One of two crossing levers of diagonal cutting pliers: jaw, joint disc and handle tang in one. Datum: pivot axis and joint plane, mid-height of an 11 mm head. Angles run anticlockwise from above, x (0°) toward the handles.

- Other lever, above: disc 17.5 mm across, 5.5 mm thick. Its recess for this disc is 18.3 mm across, opened along the tangent at 220° toward the edge's root.
- Edges butt at 180°, out to 32 mm; height 5.1 mm at 11.5 mm out, falling 12° tipward.
- Radial stop faces: jaw 120°, neck 298°.
- Rivet, flush below: head 10.5 × 2.2 mm, R0.6 beneath, journal 7.47 mm.
- Straight grip socket: 9.3 × 10.7 mm at (10.3, −7.1), 8.7 × 9.1 mm at (20.2, −9.1), 6.3 × 6.7 mm at (89.4, −22.5), 5.3 × 6.3 mm at (100.4, −24.4), 3.9 × 6 mm at (107.5, −25.2).
- Load: 455 N at 95 mm; 2.88 kN on the edge at 15 mm.
- Cuts 1,600 MPa wire undented; damp workshops.
- 100,000 a year.

Twist governs this lever. At 15 mm the edge is 4.4 mm above the joint plane, so it is 7.1 mm above the middle of the 5.5 mm disc, and 2.88 kN twists the jaw's root with 20 N·m. A web, tangent to the disc, fills the corner below the edge's root. An R2 groove, 1 mm deep, rounds the foot of the recess wall and runs out as the notch behind the edge.

The lever is drop forged in 42CrMo4, milled, tempered to 46 HRC, ground and nickel plated. Hard wire would dent edges at 46 HRC, so they are induction hardened to 56 HRC. The wedge includes 75°, with a 0.2 mm land.

The 7.5 mm bore gives the journal 0.03 mm of play, and its 0.7 mm chamfer clears the fillet under the rivet's head. The tang is straight, drafted 5° for the dies, and 0.15 mm a side smaller than the socket for glue.

CAD program (FreeCAD, mm):

```python
"""Lower lever."""

import FreeCAD as App
import Part
from FreeCAD import Vector
from math import acos, atan, cos, degrees, radians, sin, sqrt, tan

HEAD_T = 11
DISC_D = 17.5
RECESS_D = DISC_D + 0.8  # the gap round the other disc makes room for LAP_R
CORNER_R = 2  # milled, where jaw and neck meet the disc
LAP_R = 0.5  # at the foot of the recess's wall
JAW_L, JAW_W, BACK_R = 32, 10.5, 18.5
JAW_SHOULDER = 60  # degrees from the edge
CROWN = [(-1, 8, 14, 7.5), (-12.5, 5.5, 13.5, 2.5), (-20, 4.1, 12.5, -0.5), (-27, 2.7, 10, -1), (-35, 1, 5, -1)]
CHIN_Z, CHIN_ANGLE = -0.3, 30  # the underside rises to the tip, and leaves a blunt rim beside the hollow
EDGE_START, EDGE_Z, EDGE_SLOPE = 11.5, 5.1, 12
CREST = 0.2  # the land on which the edges butt
SET_BACK = 0.03  # of each crest from the middle, so that the tips meet first
BEVEL_ANGLE, BEVEL_RUNOUT = 30, 1.5
HOLLOW_ANGLE = 45  # inner flank of the wedge
HOLLOW_SKEW = degrees(atan(sin(radians(EDGE_SLOPE)) / tan(radians(HOLLOW_ANGLE))))  # its end wall is upright, and square to the flank
HOLLOW_R = 1  # between the flank and that wall
NOTCH_DEPTH, NOTCH_R = 0.7, 1.5
EDGE_L = JAW_L - EDGE_START + 2  # bevel and hollow run on past the tip
EDGE = App.Placement(Vector(-EDGE_START, -SET_BACK, EDGE_Z), App.Rotation(Vector(0, 1, 0), -EDGE_SLOPE))  # x runs along the edge
WEB_ANGLE, WEB_L = degrees(acos(DISC_D / 2 / EDGE_START)), 10  # its edge is a tangent of the disc, through the root of the cutting edge
WEB_DROP = 0.1  # its top lies under the ground lap face, clear of the upper jaw
GROOVE_R, GROOVE_DEPTH, GROOVE_SIDE = 2, 1, 0.1  # its radius, and how far it goes into the floor and into the wall
GROOVE_SWEEP, GROOVE_TURN, GROOVE_TURN_R = 38, 57, 4  # degrees along the wall, and of the turn by which it leaves as this jaw's notch
RIVET_HEAD_D = 10.5
RIVET_HEAD_H = 2.2
BORE_D = 7.5
HEAD_PLAY = 0.2
SEAT_CHAMFER = 0.7
HANDLE_ANGLE = 18
NECK_SHOULDER, NECK_REACH = 44, 12.3  # degrees from the handle, and radius of the shoulder's corner
NECK_INNER, NECK_OUTER = [(8, -0.3), (25, -3.5)], (30, 6.5)  # lines of the neck's two walls
NECK_END = 10.8  # from here the neck runs out into the forged tang
FIELD_L, FIELD_W = 140, 30  # clear of tang and grip
TANG = [(10, -2.2, 9.8, 13), (12, -0.9, 8.1, 10.4), (22, -1.8, 6.6, 8.8), (92, -9.2, -3.2, 6.4), (103, -10.3, -5.3, 6), (110, -11, -7.4, 5.7)]
TANG_EDGE_R, FORGE_DRAFT = 1.2, 5
STOP_FACES = (180 + JAW_SHOULDER, HANDLE_ANGLE + NECK_SHOULDER)  # both shoulders are radial, and meet flat
HORNS = [(STOP_FACES[0], -1), (STOP_FACES[1], -1), (14, 1)]
HORN_ANGLE, HORN_REACH = 8, 11
ORIGIN, UP = Vector(0, 0, 0), Vector(0, 0, 1)


def polar(radius, angle):
    return radius * cos(radians(angle)), radius * sin(radians(angle))


BACK_CENTRE = (sqrt(BACK_R**2 - (BACK_R - JAW_W + SET_BACK) ** 2) - JAW_L, BACK_R - JAW_W)
NOTCH_CENTRE = (-sqrt((DISC_D / 2 + NOTCH_R) ** 2 - (NOTCH_R - NOTCH_DEPTH) ** 2), NOTCH_R - NOTCH_DEPTH)


def plate(points, height):
    """An upright prism on the underside of the head."""
    corners = [Vector(x, y, -HEAD_T / 2) for x, y in points]
    return Part.Face(Part.makePolygon(corners + corners[:1])).extrude(Vector(0, 0, height))


def web():
    """The web: its edge runs from the disc into the jaw."""
    foot = polar(DISC_D / 2, 180 - WEB_ANGLE)
    along = polar(WEB_L, 270 - WEB_ANGLE)
    return plate([(0, 0), foot, (foot[0] + along[0], foot[1] + along[1])], HEAD_T / 2 - WEB_DROP)


def outline():
    """The lever as seen from above: jaw, disc and neck, and a field behind them for the tang. The notch is left to the groove."""
    shoulder = polar(JAW_W / sin(radians(JAW_SHOULDER)), 180 + JAW_SHOULDER)
    points = [(-JAW_L, -SET_BACK), (NOTCH_CENTRE[0], -SET_BACK), NOTCH_CENTRE, (0, 0), shoulder, (BACK_CENTRE[0], -JAW_W)]
    corners = [Vector(x, y, -HEAD_T / 2) for x, y in points]
    back_angle = degrees(acos((BACK_R - JAW_W + SET_BACK) / BACK_R))
    middle = Vector(*BACK_CENTRE, -HEAD_T / 2) + Vector(*polar(BACK_R, 270 - back_angle / 2))
    back = Part.Arc(corners[-1], middle, corners[0]).toShape()
    jaw = Part.Face(Part.Wire(Part.makePolygon(corners).Edges + [back])).extrude(Vector(0, 0, HEAD_T))
    field = [(NECK_INNER[1][0], -FIELD_W), (FIELD_L, -FIELD_W), (FIELD_L, FIELD_W), (NECK_OUTER[0], FIELD_W)]
    neck = plate([(0, 0), *NECK_INNER, *field, NECK_OUTER, polar(NECK_REACH, NECK_SHOULDER)], HEAD_T)
    neck = neck.rotated(ORIGIN, UP, HANDLE_ANGLE)
    disc = Part.makeCylinder(DISC_D / 2, HEAD_T, Vector(0, 0, -HEAD_T / 2))
    disc = disc.rotated(ORIGIN, UP, 180)  # the seam goes inside the jaw
    plan = disc.multiFuse([jaw, neck]).removeSplitter()
    edges = []
    for edge in plan.Edges:
        centre = edge.CenterOfMass
        if abs(centre.z) < 1e-4 and abs(centre.Length - DISC_D / 2) < 1e-4 and abs(centre.y) > NOTCH_R:
            edges.append(edge)
    return plan.makeFillet(CORNER_R, edges)


def recess():
    """The room for the other lever's disc, drawn clockwise from horn to horn."""
    radius = RECESS_D / 2
    leave = HORNS[-1][0] - 4 * HORN_ANGLE + 360
    here = Vector(*polar(radius, leave))
    plan = []
    for angle, side in HORNS:
        angles = (angle + side * HORN_ANGLE, angle - side * 4 * HORN_ANGLE)
        foot, end = polar(radius, angles[0]), polar(HORN_REACH, angle)
        tip = (2 * end[0] - foot[0], 2 * end[1] - foot[1])
        corners = [foot, tip, polar(HORN_REACH, angles[1]), polar(radius, angles[1])][::side]
        corners = [Vector(*corner) for corner in corners]
        enter = angles[::side][0]
        plan.append(Part.Arc(here, Vector(*polar(radius, (leave + enter) / 2)), corners[0]).toShape())
        plan += Part.makePolygon(corners).Edges
        here = corners[-1]
        leave = angles[::side][1]
    room = Part.Face(Part.Wire(plan)).extrude(Vector(0, 0, HEAD_T))
    floor = min(room.Faces, key=lambda f: f.CenterOfMass.z)
    return room.makeFillet(LAP_R, floor.Edges)


def groove():
    """The room of the groove, from the shoulder's horn to beyond the web, with a round end at the shoulder."""
    radius = RECESS_D / 2 + GROOVE_SIDE - GROOVE_R
    start = STOP_FACES[0] - HORN_ANGLE
    low, high = GROOVE_R - GROOVE_DEPTH, HEAD_T - GROOVE_DEPTH - GROOVE_R

    def across(side, z):
        return Vector(radius + side, 0, z)

    # drawn from the x axis, and turned to the start at the end
    bottom = across(0, -GROOVE_DEPTH)
    inner, outer = across(-GROOVE_R, low), across(GROOVE_R, low)
    sides = Part.makePolygon([inner, across(-GROOVE_R, high), across(GROOVE_R, high), outer])
    section = Part.Face(Part.Wire(sides.Edges + [Part.Arc(outer, bottom, inner).toShape()]))
    along_wall = section.revolve(ORIGIN, Vector(0, 0, -1), GROOVE_SWEEP)

    turn_centre = Vector(*polar(radius + GROOVE_TURN_R, -GROOVE_SWEEP))
    section = section.rotated(ORIGIN, UP, -GROOVE_SWEEP)
    turn = section.revolve(turn_centre, UP, GROOVE_TURN)

    section = section.rotated(turn_centre, UP, GROOVE_TURN)
    notch = section.extrude(Vector(*polar(2 * GROOVE_R, -GROOVE_SWEEP - 90 + GROOVE_TURN)))

    middle = polar(GROOVE_R, -45)
    arc = Part.Arc(bottom, across(middle[0], low + middle[1]), outer).toShape()
    sides = Part.makePolygon([outer, across(GROOVE_R, high), across(0, high), bottom])
    round_end = Part.Face(Part.Wire([arc] + sides.Edges)).revolve(across(0, 0), UP, 180)
    return along_wall.multiFuse([turn, notch, round_end]).rotated(ORIGIN, UP, start)


def tang_section(x, inner, outer, thick, half=False):
    """Across the tang, drafted from the middle plane; or only the half toward -y."""
    y, w, h = (inner + outer) / 2, (outer - inner) / 2, thick / 2
    top = w - h * tan(radians(FORGE_DRAFT))
    if half:
        points = [(0, h), (-top, h), (-w, 0), (-top, -h), (0, -h)]
    else:
        points = [(w, 0), (top, h), (-top, h), (-w, 0), (-top, -h), (top, -h)]
    corners = [Vector(x, y + a, b) for a, b in points]
    edges, here = [], corners[0]
    for before, corner, after in zip(corners, corners[1:], corners[2:] + corners[:1]):
        if abs(corner.z) > 1 and abs(corner.y - y) > 1:
            back, on = (before - corner).normalize(), (after - corner).normalize()
            inward = (back + on).normalize()
            angle = back.getAngle(on) / 2
            first = corner + back * (TANG_EDGE_R / tan(angle))
            middle = corner + inward * (TANG_EDGE_R / sin(angle) - TANG_EDGE_R)
            last = corner + on * (TANG_EDGE_R / tan(angle))
            edges.append(Part.LineSegment(here, first).toShape())
            edges.append(Part.Arc(first, middle, last).toShape())
            here = last
        else:
            edges.append(Part.LineSegment(here, corner).toShape())
            here = corner
    edges.append(Part.LineSegment(here, corners[0]).toShape())
    return Part.Wire(edges)


def tang():
    """The forged tang with its round end."""
    rod = Part.makeLoft([tang_section(*row) for row in TANG], True, True)
    x, inner, outer, _ = TANG[-1]
    y = (inner + outer) / 2
    end = Part.Face(tang_section(*TANG[-1], half=True)).revolve(Vector(x, y, 0), UP, 180)
    return rod.fuse(end)


def above_crown():
    """The room above the jaw's crowned face."""
    sections = []
    for x, height, y, z in CROWN:
        start, end = Vector(x, 3, height), Vector(x, -y, z)
        crown = Part.BezierCurve()
        crown.setPoles([start, Vector(x, -0.85 * y, height), end])
        rest = Part.makePolygon([end, Vector(x, -y, HEAD_T), Vector(x, JAW_W, HEAD_T), Vector(x, JAW_W, height), start])
        sections.append(Part.Wire([crown.toShape()] + rest.Edges))
    return Part.makeLoft(sections, True, False, False, 8)


def beside_edge(side, angle, runout=0):
    """The room above the outer bevel (side 1) or under the inner flank (side -1)."""
    flank = [(y, side * (CREST / 2 - y * tan(radians(angle)))) for y in (JAW_W / 2, -JAW_W - 1)]
    points = [*flank, (flank[0][0], flank[1][1]), flank[0]]
    section = Part.Face(Part.makePolygon([Vector(runout, y, z) for y, z in points]))
    room = section.extrude(Vector(-(EDGE_L + runout), 0, 0))
    room.Placement = EDGE
    return room


def hollow():
    """The room under the edge, up to an end wall that leaves a thick web before the recess."""
    beyond = Part.makeBox(2 * JAW_L, 4 * JAW_L, 4 * JAW_L, Vector(0, -2 * JAW_L, -2 * JAW_L))
    beyond = beyond.rotated(ORIGIN, UP, -HOLLOW_SKEW).translated(EDGE.Base)
    room = beside_edge(-1, HOLLOW_ANGLE, EDGE_START).cut(beyond)
    wall = max(room.Faces, key=lambda f: f.CenterOfMass.x)
    corner = min(wall.Edges, key=lambda e: (e.CenterOfMass - EDGE.Base).Length)
    return room.makeFillet(HOLLOW_R, [corner])


def under_chin():
    """The room under the tip of the jaw."""
    room = Part.makeBox(JAW_L, JAW_L, HEAD_T, Vector(-JAW_L / 2, -JAW_L / 2, -HEAD_T))
    return room.rotated(ORIGIN, Vector(0, 1, 0), CHIN_ANGLE).translated(Vector(-JAW_L, 0, CHIN_Z))


def lever():
    """The lever with its jaw toward -y; its disc is the lower half of the head."""
    head = Part.makeBox(2 * JAW_L, 2 * JAW_L, 2 * HEAD_T, Vector(NECK_END - 2 * JAW_L, -JAW_L, -HEAD_T))
    forging = head.fuse(tang()).rotated(ORIGIN, UP, HANDLE_ANGLE)
    part = outline().fuse(web()).removeSplitter().common(forging)
    for room in (above_crown(), under_chin(), recess(), beside_edge(1, BEVEL_ANGLE, BEVEL_RUNOUT), hollow(), groove()):
        part = part.cut(room)
    return part


body = lever().mirror(ORIGIN, Vector(0, 1, 0))
bore = Part.makeCylinder(BORE_D / 2, 2 * HEAD_T, Vector(0, 0, -HEAD_T / 2))
rivet_head = Part.makeCylinder((RIVET_HEAD_D + HEAD_PLAY) / 2, RIVET_HEAD_H, Vector(0, 0, -HEAD_T / 2))
seat = Part.makeCone(BORE_D / 2 + SEAT_CHAMFER, BORE_D / 2, SEAT_CHAMFER, Vector(0, 0, RIVET_HEAD_H - HEAD_T / 2))

result = body.cut(bore).cut(rivet_head).cut(seat)
Part.show(result)
```
